The two side covers of a robot's upper arm, mirror images of each other, need a seal against coolant.

Coordinates (x, z) are from the shoulder axis.
- Rim shared by arm and cover, as corners with largest radius: (−52, 279.5) R49.5; (−50, 206) R90; (−27, 152) R150; (−27, 66.5) R49.5; (66, 66.5) R41; (66, 155) R250; (42, 279.5) R49.5.
- Five M3 screws into the arm: (−29, 176), (−20, 110), (28, 73), (59, 120), (53, 183).
- Three more into a reducer ring or hub that lies flush: (36.4, 251), (0, 272), (−42, 230). These have sealing washers under their heads.
- The cover's wall is 3 mm thick, with a boss round each screw.
- Closed gap: about 0.8 mm.
- IP67; covers come off for belt changes.
- 3,000 a year, two to an arm.

Eight M3 screws have to squeeze a rim more than half a metre long, so the seal must be narrow. I cut a band 3.3 mm wide that starts 0.2 mm inside the rim. Squeezed from 1 mm to 0.8 mm it spreads to about 4.1 mm, 0.4 mm each way, so it bulges some 0.2 mm past the painted edge, and a little more at the pads. That shows as a thin line of rubber, but doesn't harm the seal. It covers the cover's 3 mm wall and little more.

- **Pads:** round each 3.4 mm hole the rubber widens to 9.6 mm and runs out into the band. The screw's pull then lands on rubber, and the cover doesn't tip.
- **Thickness:** 1 mm sheet, closed to 0.8 mm, a squeeze of 20%.
- **Material:** nitrile, for coolant and oil.

The sheet is flat and has no front or back, so the same piece turned over fits the mirrored cover. One steel-rule die serves both sides.

The part in CadQuery (millimetres):

```python
"""Arm gasket, as cut and lying flat: the brief's x and z are x and y here, from the shoulder axis, and the thickness is along z."""

import math
import cadquery as cq

UPPER_ARM = 230
GASKET_FREE = 1
GASKET_BAND = 3.5
CLEAR = {2.5: 2.9, 3: 3.4, 4: 4.5, 5: 5.5, 10: 11}

PCD = 84
HEADS = (30, 90, 180)
ARM_RIM = [(-52, 279.5, 49.5), (-50, 206, 90), (-27, 152, 150), (-27, 66.5, 49.5), (66, 66.5, 41), (66, 155, 250), (42, 279.5, 49.5)]
ARM_SCREWS = [(-29, 176), (-20, 110), (28, 73), (59, 120), (53, 183)]


def heading(p, q):
    return cq.Vector(q[0] - p[0], q[1] - p[1]).normalized()


def round_about(rows):
    return zip(rows[-1:] + rows[:-1], rows, rows[1:] + rows[:1])


def outline(rows):
    """Closed outline through corners (x, y, radius), counter-clockwise. Radii that would run into each other shrink to fit."""
    ways = [(cq.Vector(q[0], q[1]), heading(p, q), heading(q, r)) for p, q, r in round_about(rows)]
    halves = [a.getAngle(b) / 2 for _, a, b in ways]
    runs = [row[2] * math.tan(h) for row, h in zip(rows, halves)]
    room = [0.985 * math.dist(rows[k - 1][:2], rows[k][:2]) / (runs[k - 1] + runs[k]) for k in range(len(rows))]
    arcs = []
    for k, ((at, a, b), h) in enumerate(zip(ways, halves)):
        run = runs[k] * min(1, room[k], room[(k + 1) % len(rows)])
        arcs.append((at - a * run, at + (b - a).normalized() * (run * math.tan(h / 2)), at + b * run))
    first = arcs[-1][2]
    wire = cq.Workplane("XY").moveTo(first.x, first.y)
    for start, middle, end in arcs:
        wire = wire.lineTo(start.x, start.y).threePointArc((middle.x, middle.y), (end.x, end.y))
    return wire.close()


def inset(rows, by):
    """The same outline further in."""
    out = []
    for p, q, r in round_about(rows):
        a, b = heading(p, q), heading(q, r)
        step = cq.Vector(-a.y - b.y, a.x + b.x) * (by / (1 + a.dot(b)))
        out.append((q[0] + step.x, q[1] + step.y, max(q[2] - math.copysign(1, a.cross(b).z) * by, 1)))
    return out


def polar(d, angles, centre=(0, 0)):
    return [(centre[0] + d / 2 * math.cos(math.radians(a)), centre[1] + d / 2 * math.sin(math.radians(a))) for a in angles]


def way_out(p, edges):
    """Direction from a point to the nearest place on a smooth outline."""
    at = cq.Vector(*p)
    spot = cq.Vertex.makeVertex(p[0], p[1], 0)
    edge = min(edges, key=lambda e: e.distance(spot))
    if edge.geomType() == "LINE":
        start = edge.startPoint()
        along = (edge.endPoint() - start).normalized()
        foot = start + along * (at - start).dot(along)
    else:
        centre = edge.arcCenter()
        foot = centre + (at - centre).normalized() * edge.radius()
    return (foot - at).normalized()


def bosses(points, rim, radius):
    """Screw bosses that run out into the wall of that outline."""
    edges = outline(rim).val().Edges()
    spots = cq.Workplane("XY")
    for p in points:
        plane = cq.Plane(origin=(p[0], p[1], 0), xDir=way_out(p, edges), normal=(0, 0, 1))
        spots = spots.union(cq.Workplane(plane).center(16, 0).slot2D(32 + 2 * radius, 2 * radius).extrude(GASKET_FREE))
    return spots


screws = ARM_SCREWS + polar(PCD, HEADS, (0, UPPER_ARM))

outer = outline(inset(ARM_RIM, 0.2)).extrude(GASKET_FREE)
inner = outline(inset(ARM_RIM, GASKET_BAND)).extrude(GASKET_FREE)
pads = bosses(screws, ARM_RIM, CLEAR[3] / 2 + 3.1).intersect(outer)
holes = cq.Workplane("XY").pushPoints(screws).circle(CLEAR[3] / 2).extrude(GASKET_FREE)

result = outer.cut(inner).union(pads).cut(holes)
```
